Two of these stand side by side on a ramp's front cross-tube and take the push of the actuator that raises it. The tube is 30 mm wide, with its corners rounded to 6 mm, and the pivot axis lies 83 mm above its flat top, over the tube's centreline; the pivot is a shoulder screw with a 10 mm diameter, 10 mm long shoulder, seated on the actuator's flank, which needs 1 mm of side clearance. The actuator pushes with up to 1,900 N at 27 to 51 degrees to the ramp's surface, and off-centre feet can throw most of it onto one lug. The yearly quantity is 4,000.

The push leans well over toward the ramp's surface, so the lug bends about its foot more than it is compressed. I let one lug take the whole load. At 27 degrees the moment is 1,900 x cos 27° x 83 = 140 N m. A plate 8 mm thick and 30 mm wide has a section modulus of 1,200 mm³, so it sees 117 MPa, half the yield of S235.

That holds for the plate, but it wouldn't for a straight foot. The tube's rounded corners leave only 18 mm of flat under one, which makes 432 mm³ and 324 MPa, well past the yield of 235 MPa. So the foot reaches down over both corners in 6 mm radii, with toes 3 mm deep. The weld then holds it over 28 mm, which makes 1,045 mm³, and the stress there is about 134 MPa.

Thirty millimetres is the full width of the tube, and the lug keeps that width all the way up to a 15 mm radius round the pivot. The 8 mm plate plus 1 mm of clearance leaves 1 mm of play on the 10 mm shoulder, so tightening the screw can't pinch the joint.

It is laser-cut, and the pivot hole is drilled to 10.3 mm, which gives a cleaner bore than the cut edge and leaves room for paint. It is then welded to the tube.

The part in CadQuery (millimetres):

```python
"""Lift lug, drawn lying flat: y = 0 is the tube's top, and y runs up to the pivot."""

import cadquery as cq

RAIL = (30, 30, 2.5)
LUG_T = 8
RAMP_L = 690
LIFT_EYE = cq.Vector(-RAMP_L, 0, 98)
LUG_HOLE = 10.3
TUBE_CORNER = 6
TOE = 3  # how far the foot reaches down over the tube's corners

base = RAIL[0]
eye = (0, LIFT_EYE.z - RAIL[1] / 2)
r = 15
hole = LUG_HOLE
thickness = LUG_T

# The cross-tube's outside, which shapes the foot
tube = (
    cq.Workplane("XY")
    .box(RAIL[0], RAIL[1], 3 * thickness)
    .edges("|Z")
    .fillet(TUBE_CORNER)
    .translate((0, -RAIL[1] / 2, 0))
)

result = (
    cq.Workplane("XY")
    .moveTo(-base / 2, -TOE)
    .lineTo(base / 2, -TOE)
    .lineTo(r, eye[1])
    .threePointArc((0, eye[1] + r), (-r, eye[1]))
    .close()
    .extrude(thickness)
    .faces(">Z")
    .workplane(origin=(0, 0, thickness))
    .pushPoints([eye])
    .hole(hole)
    .cut(tube)
)
```
